A microscope tube is focused by sliding 35 mm up and down an arm, and this part is the moving half of the guide. Heights run from its lower end. On its front it bears on a flat along the tube, 12.5 mm wide, with M2.5 tapped holes on the centreline at 15 and 68 mm. On its back lies a steel rack, 8 mm wide, 2.5 mm thick and 81 mm long, held by an M2.5 screw at 2.5 mm and an M2 screw at 76 mm.

The arm is aluminium, with a dovetail way 63 mm long and 60° flanks. Its floor lies 5.5 mm behind the tube's flat, and a slot down its middle, 8.6 mm wide and 5.5 mm deep, clears the rack; level with the tube's flat, the way leaves 8.4 mm for this part, beside an adjustable bronze strip. At the bottom of the travel the lower end lands on a 3 mm steel tip with up to 333 N. The guide is greased and must run smoothly for years; 20,000 are made annually.

Brass C360 runs well against the aluminium way and the bronze strip, and it mills cleanly. The tip's landing load is 333 N on 7.1 mm², or 47 MPa, which brass takes without a dent.

The section follows the way: 5.5 mm thick, 8.4 mm wide at the tube and 13.6 mm at the back. The last millimetre of each flank is cut straight, so that no sharp edge reaches the corner of the way. The section is constant over the full 81 mm, matching the rack, so it can be milled in long passes.

The two screws into the tube go in from the back and are countersunk 0.2 mm below the surface, because the rack lies over them. The rack's own screws are tapped into the slide near its ends, clear of the tube's screws. The surfaces stay bare, since plating would only alter the fit; tumbling removes the burrs.

CAD program (FreeCAD, mm):

```python
"""Slide. Its origin lies on the optical axis, level with its lower end."""

from math import radians, tan

import FreeCAD as App
import Part
from FreeCAD import Vector

FLAT_X, SLIDE_T, SLIDE_NECK, SLIDE_LAND, DOVETAIL = -19, 5.5, 8.4, 1, 60
SLIDE_L = 81
SLIDE_SCREWS = (15, 68)
SLIDE_SINK = 0.2
RACK_SCREWS = (2.5, 76)
RACK_X = FLAT_X - SLIDE_T


def dovetail_half(x):
    """Half the slide's width at x."""
    return SLIDE_NECK / 2 + (FLAT_X - x) / tan(radians(DOVETAIL))


def hole(z, d):
    """Cutter for a hole of diameter d along X, right through the slide at height z."""
    return Part.makeCylinder(d / 2, SLIDE_T + 2, Vector(RACK_X - 1, 0, z), Vector(1, 0, 0))


land = RACK_X + SLIDE_LAND
half = [(FLAT_X, SLIDE_NECK / 2), (land, dovetail_half(land)), (RACK_X, dovetail_half(land))]
outline = half + [(x, -y) for x, y in half[::-1]]
profile = Part.makePolygon([Vector(x, y, 0) for x, y in outline + outline[:1]])
slide = Part.Face(profile).extrude(Vector(0, 0, SLIDE_L))

sink_r = 2.8 + SLIDE_SINK
for z in SLIDE_SCREWS:
    slide = slide.cut(hole(z, 2.7))
    # 90 degree countersink, as deep as its radius
    slide = slide.cut(Part.makeCone(sink_r, 0, sink_r, Vector(RACK_X, 0, z), Vector(1, 0, 0)))
for z, d in zip(RACK_SCREWS, (2.5, 2)):
    slide = slide.cut(hole(z, d))

result = slide
Part.show(result)
```
